This spindle lets a yoke swing by 14 degrees to each side and so steer the balls of a table tennis launcher. Heights are above the ball line. It runs in two plastic bushes of 8 mm bore, 7.5 mm long, whose outer faces lie at 41 and 61 mm. Below them hangs the yoke's plastic hub, from 33 to 40.8 mm, with an 8.42 mm bore. Above them a plastic crank with a 7.3 mm bore sits from 61.2 to 65.2 mm. Both must turn with it. A 3 mm axle crosses close underneath, centred at 29.5 mm. The crank is acetal; a link pulls at its pin, 16 mm off the axis and 78 mm up, and so brings 1 N m lasting and 3.1 N m when the servo stalls, and a ball pushes the yoke sideways with about 40 N at the ball line. The yoke and spindle go in from below, the crank from above. Production is 2,000 machines a year.

Assembly from below decides the form: each step must pass through the holes before it, so the diameters fall from bottom to top. A 12 mm head carries the yoke. It is only 1.4 mm thick, because the axle's top is at 31 mm and the head must stay clear of it, here by 0.6 mm.

Above the head comes an 8.8 mm knurled seat for the yoke's hub, then a 7.96 mm journal for the bushes, then a 7.7 mm knurled neck for the crank. The knurls bite into the plastic and carry the torque without keys or screws. The neck's bites 0.2 mm deep over 8 mm. A neck of 7.4 mm, only 4 mm long, would not hold against a stalled servo. It would bite only 0.05 mm deep: with 29 teeth at a pitch of 0.8 mm, 3.1 N m would press on the acetal with about 145 MPa, and acetal yields at about 65 MPa. The link's pull also tips the crank, with about as much pressure at the ends of so short a bore. The thicker, longer neck keeps both pressures under 35 MPa, but only in a hub as long: the crank's designer is asked to raise the hub's top from 65.2 to 69.2 mm and to keep its 7.3 mm bore. The seat bites 0.19 mm deep; at 8.5 mm it would bite only 0.04 mm, no more than a moulded bore may vary. A tapered nose starts the crank straight.

Brass runs well in plastic bushes without grease and can be turned and knurled in one chucking. It is strong enough: 40 N about 45 mm below the middle of the lower bush gives 1.8 N m, or 36 MPa in the journal. A stalled servo loads it more: the link pulls with 3.1 N m / 16 mm = 194 N, about 21 mm above the middle of the upper bush, which gives 4.0 N m, or 81 MPa in the journal. The foot of the neck is worst. There 3.3 N m bends and 3.1 N m twists the 6.9 mm that the knurl of the 7.7 mm neck leaves: 101 and 48 MPa, together about 131 MPa. Drawn free-cutting brass yields at 170 MPa or more.

The part in FreeCAD (millimetres):

```python
"""Spindle."""

import FreeCAD as App
import Part
from FreeCAD import Vector

BEARING_LOW = 42
BEARING_HIGH = 60
SPINDLE_D, SPINDLE_HEAD, SPINDLE_SEAT, SPINDLE_NECK, SPINDLE_NOSE, END_PLAY = 8, 12, 8.8, 7.7, 7, 0.2
SPINDLE_JOURNAL = SPINDLE_D - 0.04
YOKE_HUB_LOW = 33
YOKE_HUB_TOP = BEARING_LOW - 1 - END_PLAY
CRANK_LOW, CRANK_HUB = BEARING_HIGH + 1 + END_PLAY, 8  # lower end and length of the crank's hub
SPINDLE_LOW, SPINDLE_TOP = YOKE_HUB_LOW - 1.4, CRANK_LOW + CRANK_HUB + 1


def turned(points):
    """Revolves a half section (radius, z) about z."""
    section = Part.makePolygon([Vector(r, 0, z) for r, z in [*points, points[0]]])
    return Part.Face(section).revolve(Vector(0, 0, 0), Vector(0, 0, 1), 360)


head, seat, journal, neck, nose = [d / 2 for d in (SPINDLE_HEAD, SPINDLE_SEAT, SPINDLE_JOURNAL, SPINDLE_NECK, SPINDLE_NOSE)]  # seat and neck are knurled
spindle = turned([(0, SPINDLE_LOW), (head, SPINDLE_LOW), (head, YOKE_HUB_LOW), (seat, YOKE_HUB_LOW), (seat, YOKE_HUB_TOP - 0.6), (journal, YOKE_HUB_TOP - 0.2),
                  (journal, CRANK_LOW), (neck, CRANK_LOW), (neck, CRANK_LOW + CRANK_HUB), (nose, SPINDLE_TOP), (0, SPINDLE_TOP)])

result = spindle
Part.show(result)
```
